If a robot's elbow overruns its software limit, a cast lug on the arm hits a stop on the elbow housing. Design the piece that takes the blow. It must absorb 550 J once, at full speed and load, without passing more than 65 kN into the castings, and a mechanic then swaps it.

Its seat is a flat face with an M8 thread 16 mm deep. The nearest side of the seat is 16 mm from the thread's axis, less a 4 mm rounding. The lug is flat and must make first contact 40 mm from the seat. Oil, dust and years of waiting mustn't change how it works. There are two on each robot, 600 a year.

Rubber would age and bounce the arm back. A soft metal sleeve that squashes does neither, and it shows plainly that it has been used. I take 1050 aluminium, which flows at about 115 MPa.

The sleeve is 26 mm outside and 15 inside, so 354 mm² starts to crush at 40.7 kN. Reckoned over the 34 mm above its foot, it thickens as it shortens: after 11.2 mm the force is 40.7 × 34 / 22.8 = 61 kN, under the 65 allowed. The energy taken by then is 40.7 × 34 × ln(34 / 22.8), about 550 J.

The 15 mm bore is also the counterbore for the M8 screw, whose head sits on a 6 mm foot. Head and foot are 14 mm high, so the crushed sleeve still stands well above them. It is turned from bar and painted. The striking end is coned to 22 mm over its last 4 mm.

CAD program (OpenSCAD, mm):

```openscad
// Small buffer.

$fn = 96;

LEAD = 0.5;  // lead-in chamfer

// M8 screw
CLEAR = 9;
SINK = 15;

BUFFER_H = 40;
BUFFER_FOOT = 6;
SMALL_BUFFER_D = 26;
NOSE_D = 22;
NOSE_H = 4;

rotate_extrude()
    polygon([
        // outside
        [SMALL_BUFFER_D / 2 - LEAD, 0],
        [SMALL_BUFFER_D / 2, LEAD],
        [SMALL_BUFFER_D / 2, BUFFER_H - NOSE_H],
        [NOSE_D / 2, BUFFER_H],
        // room for the screw's head
        [SINK / 2 + LEAD, BUFFER_H],
        [SINK / 2, BUFFER_H - LEAD],
        [SINK / 2, BUFFER_FOOT],
        // clearance hole through the foot
        [CLEAR / 2 + LEAD, BUFFER_FOOT],
        [CLEAR / 2, BUFFER_FOOT - LEAD],
        [CLEAR / 2, LEAD],
        [CLEAR / 2 + LEAD, 0]
    ]);
```
